- Carries all other parts of a three-wheeled pool cleaner; 100,000 a year.
- Datum: X forward from mid-wheelbase, Y left, Z from floor. Wheels run beyond Y ±82.
- Axle blocks 34×12.4×16, centred on Y ±69.6, top-clamped by M4 screws 1 and 17 behind the axle: axles at X 120 and −120 (right), −4.8 (left), Z 85. Geared blocks (first, last) slide along X.
- Shaft X 57.6, Z 85: Ø27 housings, Y ±66–76; Ø78×20 turbine, Y −40, with cover; plate over the shaft left of it, two screws.
- Vacuum tube: X −28, Ø61.8 spigot, 57 bore, three screws on R46.
- Mast: X −96, Ø18.4 spigot, two screws, O-ring 20×2 on the deck.
- Manifold: Ø14 spigot, O-ring 13.5×2, face Z 57; screws (−74, ±23).
- Idler arm: Ø5 pivot X −44, Z 54; Ø10 spring X −66.
- Shells meet it at Z 62 and 102. Top shell's screw: (30, 0), Z 160; bottom shell's: (20, 54) and (−72, −47), Z 77.
- Trim weight 235 g: (−117, −46).
- 60 N hose pull through mast, at Z 334; feed water at up to 2.6 bar from mast to manifold; floods with chlorinated water; sun.

Nearly every neighbour bolts to one piece, so I make that piece a deck with a skirt. ASA stands sun and chlorine, and at 100,000 a year one injection mould replaces many joints.

The deck lies at Z 95, 10 mm above the axles. Blocks, housings and turbine then drop in from above, and the mould opens straight up and down. Only the idler's pivot holes need a side pin.

Walls are 2.5 mm with 1° draft. The recesses have their own walls, which also stiffen the deck. Axle screws get 5.6 mm through holes for metal inserts, because they are slackened to set the gears. Two ribs beside each geared block keep its axle square while it slides.

The manifold's O-ring enters a 17.2 mm gland over a 15° cone with rounded edges, so it is not cut. Two 10 mm holes in the nose let trapped air out; otherwise it would take weight off the front wheel.

CAD program (build123d, mm):

```python
"""Frame."""

from functools import cache
from math import cos, hypot, radians, sin, sqrt, tan
from build123d import *

ADD, CUT, KEEP = Mode.ADD, Mode.SUBTRACT, Mode.INTERSECT
DRAFT, BORE_DRAFT = 1.0, 0.6
WALL = 2.5
FILLET, RIB_FILLET = 1.2, 0.6  # inside corners of the mouldings: half a wall, and a quarter at ribs, bosses and seats
PILOT = 2.8
BOSS = 7.4
EAR = 3.0  # what a body screw clamps
TYRE_R = 85
AXLE_Z = TYRE_R
WHEELBASE = 240
MODULE = 0.8
PINION_TEETH = 10
RING_TEETH = 166
CENTRES = MODULE * (RING_TEETH - PINION_TEETH) / 2
FRONT_X, REAR_X = WHEELBASE / 2, -WHEELBASE / 2
SHAFT_X = FRONT_X - CENTRES
LEFT_X = SHAFT_X - CENTRES
IDLER_R = 39
NIP = 0.1
IDLER_Z = AXLE_Z - sqrt((TYRE_R + IDLER_R - NIP) ** 2 - FRONT_X ** 2)
PIVOT_X = -44
PIVOT_D = 5
SPRING_X = -66
ARM_IN = 60
ARM_OUT = 73
SIDE, SKIRT_Z, DECK, SEAM, CORNER = 77, 62, 95, 102, 8
OUTLINE = [(158, -SIDE), (93, SIDE), (-57, SIDE), (-165, -48), (-165, -SIDE)]
UNDER = DECK - WALL
TUBE_X, MAST_X, POST_X, POST_Z = -28, -96, 30, 160
THROAT = 57
TUBE_SPIGOT = 61.8
FOOT_R = 46
FEET = [(FOOT_R * cos(radians(a)), FOOT_R * sin(radians(a))) for a in (0, 120, 240)]
MAST_EARS = [(11, 18.5), (-11, -18.5)]
MAST_SPIGOT, MAST_SPIGOT_L = 18.4, 2.5  # centres the foot over its seal
BLOCK_H, BLOCK_IN, BLOCK_OUT, BLOCK_FRONT, BLOCK_REAR = 16, 63.4, 75.8, 8, -26
BLOCK_MID = (BLOCK_IN + BLOCK_OUT) / 2
BLOCK_SCREWS = (-1, -17)
RECESS_Z, RECESS_IN, RECESS_FRONT, RECESS_REAR = AXLE_Z - BLOCK_H / 2, 62, 12, -30.5
INSERT_HOLE, INSERT_L, INSERT_BOSS = 5.6, 8, 11.4  # set flush from above, in a hole that runs through
AXLES = [(FRONT_X, -1), (REAR_X, -1), (LEFT_X, 1)]
BLOCK_GUIDES, GUIDE_W = (BLOCK_FRONT - 4, BLOCK_REAR + 4), 2  # the two ribs beside each geared block
HOUSING_R = 13.5
HOUSING_IN = 66
HOUSING_OUT = 76
HOUSING_SCREW = 19.5
HOUSING_MID = (HOUSING_IN + HOUSING_OUT) / 2
STRAP = 24
CHANNEL_R = 10.2
TURBINE_Y = -40
WELL_R = 41.5
WELL_W = 24
COVER_EARS = [(22, 19.5), (-21, -19.5), (-50, 0)]
COVER_ENDS = (WELL_R + WALL + 0.5, -sqrt((WELL_R + WALL) ** 2 - (DECK - AXLE_Z) ** 2) - 0.2)  # of its nest on the deck
PLATE_SCREWS = [(-HOUSING_SCREW, 59.5), (HOUSING_SCREW, 59.5)]
VENTS = [(-41, -3, 46, 56), (-60, -48, 46, 56), (14, 25, 61, 71), (-52, -40, 61, 71)]
NOSE_VENTS, NOSE_VENT_D = [(122, -40), (90, 30)], 10
WEIGHT_AT = (-117, -46)
WEIGHT_PITCH = 40
WEIGHT_Z = 81
WEIGHT_SCREWS = [(WEIGHT_AT[0] + k * WEIGHT_PITCH / 2, WEIGHT_AT[1]) for k in (-1, 1)]
BOTTOM_SCREWS = [(20, 54), (-72, -47)]
BOTTOM_SEAT = 77
MANIFOLD_Z = 32
DUCT_H = 14
TOWER_Z = 57
MANIFOLD_SCREWS = [(-74, 23), (-74, -23)]
SPIGOT_D, GLAND_D, GLAND_L = 14, 17.2, 2.8  # they squeeze an O-ring 13.5 x 2 by 19 %
GLAND_LEAD, LEAD_ANGLE = 2, 15  # the mouth is wider than the free ring
GLAND_Z = TOWER_Z + GLAND_LEAD


def lean(height, angle=DRAFT):
    """What a drafted face moves over a height."""
    return abs(height) * tan(radians(angle))


def sketch(points, plane=Plane.XY):
    """A closed outline on a plane; a third number rounds that corner."""
    corners = [plane.from_local_coords((p[0], p[1])) for p in points]
    face = Face(Wire.make_polygon(corners))
    for p, corner in zip(points, corners):
        if len(p) > 2 and p[2] > 0:
            face = face.fillet_2d(p[2], [min(face.vertices(), key=lambda v: (Vector(v) - corner).length)])
    return face


def box(x0, x1, y0, y1):
    """The corners of a rectangle, anticlockwise."""
    (x0, x1), (y0, y1) = sorted((x0, x1)), sorted((y0, y1))
    return [(x0, y0), (x1, y0), (x1, y1), (x0, y1)]


def strip(a, b, width):
    """The corners of a strip from a to b."""
    run = hypot(b[0] - a[0], b[1] - a[1])
    nx, ny = (a[1] - b[1]) / run * width / 2, (b[0] - a[0]) / run * width / 2
    return [(a[0] - nx, a[1] - ny), (b[0] - nx, b[1] - ny), (b[0] + nx, b[1] + ny), (a[0] + nx, a[1] + ny)]


def sides(points):
    """Outward normal and distance from the origin of each side of an anticlockwise outline."""
    out = []
    for a, b in zip(points, [*points[1:], points[0]]):
        run = hypot(b[0] - a[0], b[1] - a[1])
        nx, ny = (b[1] - a[1]) / run, (a[0] - b[0]) / run
        out.append((nx, ny, nx * a[0] + ny * a[1]))
    return out


def grown(points, by, corner=0):
    """The outline with its sides moved out, by one size or by one for each side."""
    lines = [(nx, ny, d + (by[k] if isinstance(by, list) else by)) for k, (nx, ny, d) in enumerate(sides(points))]
    return [((d * v - e * y) / (x * v - y * u), (x * e - u * d) / (x * v - y * u), corner) for (x, y, d), (u, v, e) in zip([lines[-1], *lines], lines)]


def drafted(points, z0, z1, grow=0, corner=0, angle=DRAFT, plane=Plane.XY):
    """The two ends of a prism that narrows from z0 to z1 (widens, with a negative angle)."""
    less = lean(z1 - z0, angle)
    return [sketch(grown(points, grow - k, corner and corner - k), plane.offset(z)) for z, k in ((z0, 0), (z1, less))]


def pegs(places, d, z0, z1, angle=BORE_DRAFT, mode=ADD, plane=Plane.XY):
    """Bosses or cored holes of diameter d at z0 that narrow toward z1 (widen, with a negative angle)."""
    radii = [d / 2, d / 2 - lean(z1 - z0, angle)][::1 if z1 > z0 else -1]
    with Locations(*[plane.location * Pos(x, y, (z0 + z1) / 2) for x, y in places]):
        if angle:
            Cone(*radii, abs(z1 - z0), mode=mode)
        else:
            Cylinder(d / 2, abs(z1 - z0), mode=mode)


def holes(places, d, z0, z1, plane=Plane.XY):
    """Straight holes."""
    pegs(places, d, z0, z1, 0, CUT, plane)


def notches(part, select=Select.LAST):
    """The sharp inside corners that a part's last feature made, or all that it has."""
    meeting = {edge: [] for edge in part.edges(select)}
    for face in part.faces():
        for edge in face.edges():
            if edge in meeting:
                meeting[edge].append((face.normal_at(edge @ 0.5), edge % 0.5))
    pairs = {edge: faces for edge, faces in meeting.items() if len(faces) == 2}
    return ShapeList(edge for edge, ((a, along), (b, _)) in pairs.items() if a.cross(b).dot(along) < -0.1)


def at_height(edges, z):
    """Those edges that lie level at z."""
    return ShapeList(edge for edge in edges if all(abs((edge @ t).Z - z) < 0.01 for t in (0, 0.5, 1)))


def moved(points, x=0, y=0):
    return [(p[0] + x, p[1] + y) for p in points]


def turned(points):
    """The half section (radius, height) of a piece that is round about Z."""
    return sketch(points, Plane.XZ)


def turned_z(points, x=0):
    """The half section (radius, height) of a part that is round about an upright line."""
    return turned([(x + p[0], *p[1:]) for p in points])


def along_z(x=0):
    return Axis((x, 0, 0), (0, 0, 1))


RIGHT = Plane.XZ  # its heights are distances to the right


def trough(r, y0, y1, top, corner=0):
    """A round-bottomed channel about the Y axis whose four walls open upward; a corner rounds it into its two ends."""
    with BuildPart() as part:
        with BuildSketch(RIGHT):
            with BuildLine():
                rim = r + lean(top)
                ThreePointArc((-r, 0), (0, -r), (r, 0))
                Polyline((r, 0), (rim, top), (-rim, top), (-r, 0))
            make_face()
        extrude(amount=2 * SIDE, both=True)
        loft(drafted(box(-2 * r, 2 * r, y0, y1), top, -r - 1, angle=BORE_DRAFT), ruled=True, mode=KEEP)
        if corner:
            fillet([edge for edge in part.edges() if edge.bounding_box().size.Z > 1], corner)
    return part.part


def basin(points, floor, top, corner):
    """A drafted block that widens upward from its floor, with all its edges rounded but those of its top."""
    block = Solid.make_loft([end.outer_wire() for end in drafted(points, floor, top, corner=corner + 0.2, angle=-DRAFT)], ruled=True)
    return block.fillet(corner, at_height(block.edges(), floor))


def recess(x, side, wall=0.0):
    """An axle block's recess, with its wall if one is given."""
    plan = box(x + RECESS_REAR - wall, x + RECESS_FRONT + wall, side * (RECESS_IN - wall), side * (SIDE + 8))
    return basin(plan, RECESS_Z - wall, UNDER + 1.5 if wall else SEAM + 1, FILLET + wall)


def shaft_ways(wall=0.0):
    """Shaft channel, turbine well and bearing seats, with their walls if one is given."""
    top = (UNDER + 1.5 if wall else SEAM + 1) - AXLE_Z
    ways = [trough(CHANNEL_R + wall, -HOUSING_MID, HOUSING_MID, top), trough(WELL_R + wall, TURBINE_Y - WELL_W / 2 - wall, TURBINE_Y + WELL_W / 2 + wall, top, FILLET + wall)]
    ways += [trough(HOUSING_R + 0.15 + wall, side * (HOUSING_IN - 0.6 - wall), side * (SIDE + 8), top, RIB_FILLET + wall / 4) for side in (-1, 1)]
    return [Pos(SHAFT_X, 0, AXLE_Z) * way for way in ways]


def idler_notch():
    """Lets the idler's stub rise as the tyres wear."""
    return drafted(box(-10.5, 10.5, -SIDE - 2, WALL + 2 - SIDE), SKIRT_Z - 1, SKIRT_Z + 5, angle=3)


INSERTS = [(x + dx, side * BLOCK_MID) for x, side in AXLES for dx in BLOCK_SCREWS]
HOUSING_SCREWS = [(SHAFT_X + dx, side * HOUSING_MID) for side in (-1, 1) for dx in (-HOUSING_SCREW, HOUSING_SCREW)]
TUBE_SCREWS, MAST_SCREWS = moved(FEET, TUBE_X), moved(MAST_EARS, MAST_X)
COVER_SCREWS, SHAFT_PLATE_SCREWS = moved(COVER_EARS, SHAFT_X, TURBINE_Y), moved(PLATE_SCREWS, SHAFT_X)
SPRING_AT = (SPRING_X, -(ARM_IN + ARM_OUT) / 2)
STOP_PEG = 18


@cache
def make_frame():
    deck_screws = TUBE_SCREWS + MAST_SCREWS + COVER_SCREWS + SHAFT_PLATE_SCREWS
    boss_z = DECK - 12
    with BuildPart() as part:
        # Skirt, deck and rim
        loft(drafted(OUTLINE, SKIRT_Z, SEAM, corner=CORNER), ruled=True)
        loft(drafted(OUTLINE, SKIRT_Z, UNDER, -WALL, CORNER - WALL), ruled=True, mode=CUT)
        fillet(notches(part), 1.5)
        loft(drafted(OUTLINE, SEAM, DECK, -WALL - lean(SEAM - SKIRT_Z), CORNER - WALL), ruled=True, mode=CUT)
        fillet(notches(part), FILLET)
        # Walls of the recesses and of the shaft's ways; they end inside the skirt
        within = extrude(sketch(box(-2 * WHEELBASE, 2 * WHEELBASE, 1.5 - SIDE, SIDE - 1.5)), SEAM, mode=Mode.PRIVATE)
        channel, well, *seats = shaft_ways(WALL)
        add([wall & within for wall in (*(recess(x, side, WALL) for x, side in AXLES), well, *seats)])
        fillet(notches(part), FILLET)
        add(channel)
        fillet(notches(part), 1)
        # Bosses that hang from the deck
        bosses = []
        for x, y in INSERTS:
            half, out = INSERT_BOSS / 2, y / BLOCK_MID
            bosses += [drafted(box(x - half, x + half, y - half * out, y + (half + 0.1) * out), RECESS_Z - 1, RECESS_Z - INSERT_L - 1.5, corner=3)]
        for x, y in HOUSING_SCREWS:
            away, out = (x - SHAFT_X) / HOUSING_SCREW, y / HOUSING_MID
            bosses += [drafted(box(x - 5 * away, x + 3.5 * away, y - 3.5 * out, y + 4.2 * out), UNDER + 1, boss_z + 1, corner=1.5)]
        add([loft(ends, ruled=True, mode=Mode.PRIVATE) for ends in bosses])
        for places, d, z in ((deck_screws, BOSS, boss_z), (WEIGHT_SCREWS, BOSS, WEIGHT_Z), (BOTTOM_SCREWS, BOSS + 0.3, BOTTOM_SEAT), (MANIFOLD_SCREWS, 9.4, MANIFOLD_Z + EAR)):
            pegs(places, d, UNDER + 1, z)
        fillet(notches(part, Select.ALL), RIB_FILLET)
        # Throat and downpipe, each with a collar round its seat
        for x, collar, step, d, end in ((TUBE_X, TUBE_SPIGOT + 2 * WALL, DECK - 6.5, THROAT + 6, MANIFOLD_Z + DUCT_H + 0.5), (MAST_X, MAST_SPIGOT + 2 * WALL, UNDER - MAST_SPIGOT_L, 22, TOWER_Z)):
            outside = [(collar / 2, UNDER + 1), (collar / 2 - 0.05, step, 1), (d / 2, step - (collar - d) / 2, 1), (d / 2 - lean(UNDER - end, BORE_DRAFT), end)]
            revolve(turned_z([(0, UNDER + 1), *outside, (0, end)], x), along_z(x))
            fillet(notches(part), FILLET)
        for ear in MAST_SCREWS:
            loft(drafted(strip((MAST_X, 0), ear, 2), UNDER + 1, boss_z + 1), ruled=True)
        # Lugs of the swing axle, and its spring's peg
        loft(drafted(box(PIVOT_X - 7, PIVOT_X + 7, -SIDE, WALL + 0.1 - SIDE), SKIRT_Z, IDLER_Z - 7, angle=BORE_DRAFT), ruled=True)
        loft(drafted(box(PIVOT_X - 8, PIVOT_X + 8, 0.1 - ARM_IN, 3.7 - ARM_IN), UNDER + 1, IDLER_Z - 7, angle=BORE_DRAFT), ruled=True)
        fillet(notches(part), FILLET)
        loft(drafted(box(PIVOT_X - 1.2, PIVOT_X + 1.2, 2 - ARM_IN, 9 - ARM_IN), UNDER + 1, SKIRT_Z, angle=BORE_DRAFT), ruled=True)
        fillet(notches(part).sort_by(SortBy.LENGTH)[-2:], RIB_FILLET)
        pegs([SPRING_AT], 7, UNDER + 1, UNDER - STOP_PEG)
        fillet(notches(part), 0.5)  # inside the spring's coils
        # Post for the top shell's screw, with its gussets
        pegs([(POST_X, 0)], 9.6, DECK - 1, POST_Z)
        fillet(notches(part), FILLET)
        for dx, dy in ((0, 1), (0, -1), (1, 0)):
            ends = [sketch(strip((POST_X + 2.5 * dx, 2.5 * dy), (POST_X + r * dx, r * dy), t), Plane.XY.offset(z)) for z, r, t in ((DECK - 1, 11, 2), (DECK + 20, 4, 1.4))]
            loft(ends, ruled=True)
        # Ribs that locate the top shell
        for (nx, ny, d), (x, y) in ((sides(OUTLINE)[k], at) for k, at in ((0, (140, -45)), (0, (103, 50)), (1, (31, SIDE)), (2, (-140, -20)), (4, (-60, -SIDE)), (4, (0, -SIDE)))):
            on = lambda depth: (x + nx * (d - depth - nx * x - ny * y), y + ny * (d - depth - nx * x - ny * y))
            loft(drafted(strip(on(2), on(6), 2), DECK - 1, SEAM - 0.5), ruled=True)
            loft(drafted(strip(on(3.6), on(8), 2.2), DECK - 1, SEAM + 3), ruled=True)
        # Four corners that set the turbine cover over its well
        for end, way in zip(COVER_ENDS, (1, -1)):
            for side in (-1, 1):
                corner = [(0, -7), (1.6, -7), (1.6, 1.6), (-8, 1.6), (-8, 0), (0, 0)]
                extrude(sketch([(SHAFT_X + end + way * x, TURBINE_Y + side * (WELL_W / 2 + WALL + y)) for x, y in corner], Plane.XY.offset(DECK)), 2, dir=(0, 0, 1))
        # Recesses, ways and vents
        add([recess(x, side) for x, side in AXLES], mode=CUT)
        # Against its rib the rear block stands at the right nip; its slots let it be eased back
        block_draft = lean(BLOCK_H / 2)
        ends = [sketch(box(REAR_X + at, REAR_X + RECESS_FRONT + 1, -BLOCK_IN - 2 - less, less - BLOCK_IN - 4.5), Plane.XY.offset(z)) for z, at, less in ((RECESS_Z, BLOCK_FRONT - block_draft, 0), (AXLE_Z, BLOCK_FRONT, 0.15))]
        loft(ends, ruled=True)
        # Each geared block slides into the mesh and out of it along two ribs, which keep its axle square
        for x, side in AXLES[::2]:
            for at in BLOCK_GUIDES:
                loft(drafted(strip((x + at, side * (RECESS_IN - 1)), (x + at, side * (BLOCK_IN + block_draft)), GUIDE_W), RECESS_Z, AXLE_Z), ruled=True)
        add(shaft_ways(), mode=CUT)
        loft(idler_notch(), ruled=True, mode=CUT)
        for side in (-1, 1):
            loft(drafted(box(SHAFT_X - STRAP - 0.6, SHAFT_X + STRAP + 0.6, side * HOUSING_IN, side * (SIDE + 3)), DECK, SEAM + 1, angle=-DRAFT), ruled=True, mode=CUT)
        loft(drafted(box(SHAFT_X - 20, SHAFT_X + 4, TURBINE_Y - 9, TURBINE_Y + 9), AXLE_Z - 30, AXLE_Z - 50, angle=3), ruled=True, mode=CUT)  # exhaust
        for vent in VENTS:
            extrude(sketch(grown(box(*vent), 0, 1), Plane.XY.offset(UNDER)), WALL, dir=(0, 0, 1), mode=CUT)
        extrude(sketch([(-66, 46, 1), (-66, 59, 0.8), (-77, 46, 0.8)], Plane.XY.offset(UNDER)), WALL, dir=(0, 0, 1), mode=CUT)
        holes(NOSE_VENTS, NOSE_VENT_D, UNDER, DECK)  # let the air out of the nose, ahead of the shaft's channel
        # Water passages
        seat = TUBE_SPIGOT / 2 + 0.15
        revolve(turned_z([(0, DECK - 4.2), (seat, DECK - 4.2, RIB_FILLET), (seat + 0.06, DECK - 0.6), (seat + 0.66, DECK), (0, DECK)], TUBE_X), along_z(TUBE_X), mode=CUT)
        pegs([(TUBE_X, 0)], THROAT, DECK - 4.2, MANIFOLD_Z, -BORE_DRAFT, CUT)
        pegs([(MAST_X, 0)], SPIGOT_D, DECK - 18, DECK, -BORE_DRAFT, CUT)
        pegs([(MAST_X, 0)], SPIGOT_D, DECK - 18, TOWER_Z, -BORE_DRAFT, CUT)
        pegs([(MAST_X, 0)], MAST_SPIGOT + 0.2, DECK - MAST_SPIGOT_L - 0.3, DECK, -3, CUT)
        # The manifold's O-ring enters its gland over a cone with rounded edges, to ISO 3601-2
        gland, mouth, roof = GLAND_D / 2, GLAND_D / 2 + lean(GLAND_LEAD, LEAD_ANGLE), GLAND_Z + GLAND_L
        revolve(turned_z([(0, TOWER_Z - 1), (mouth + 1, TOWER_Z - 1), (mouth + 1, TOWER_Z), (mouth, TOWER_Z, 0.3), (gland, GLAND_Z, 1), (gland, roof, 0.3), (0, roof)], MAST_X), along_z(MAST_X), mode=CUT)
        # Screw holes and cores
        for places, z in ((deck_screws + HOUSING_SCREWS, boss_z), (WEIGHT_SCREWS, WEIGHT_Z), (BOTTOM_SCREWS, BOTTOM_SEAT)):
            pegs(places, PILOT + 0.15, z, DECK, mode=CUT)
        holes(INSERTS, INSERT_HOLE, RECESS_Z - INSERT_L - 2, RECESS_Z)
        pegs(MANIFOLD_SCREWS, PILOT + 0.15, MANIFOLD_Z, MANIFOLD_Z + 14, mode=CUT)
        pegs(MANIFOLD_SCREWS, 5.4, DECK, MANIFOLD_Z + 16, mode=CUT)
        pegs([(POST_X, 0)], PILOT + 0.1, POST_Z, POST_Z - 12, mode=CUT)
        pegs([(POST_X, 0)], 5.4, UNDER, POST_Z - 14, mode=CUT)
        pegs([SPRING_AT], 3.2, DECK, UNDER - STOP_PEG + 2.5, mode=CUT)
        holes([(PIVOT_X, IDLER_Z)], PIVOT_D + 0.15, ARM_IN - 5, SIDE + 1, RIGHT)
    return part.part


result = make_frame()
```
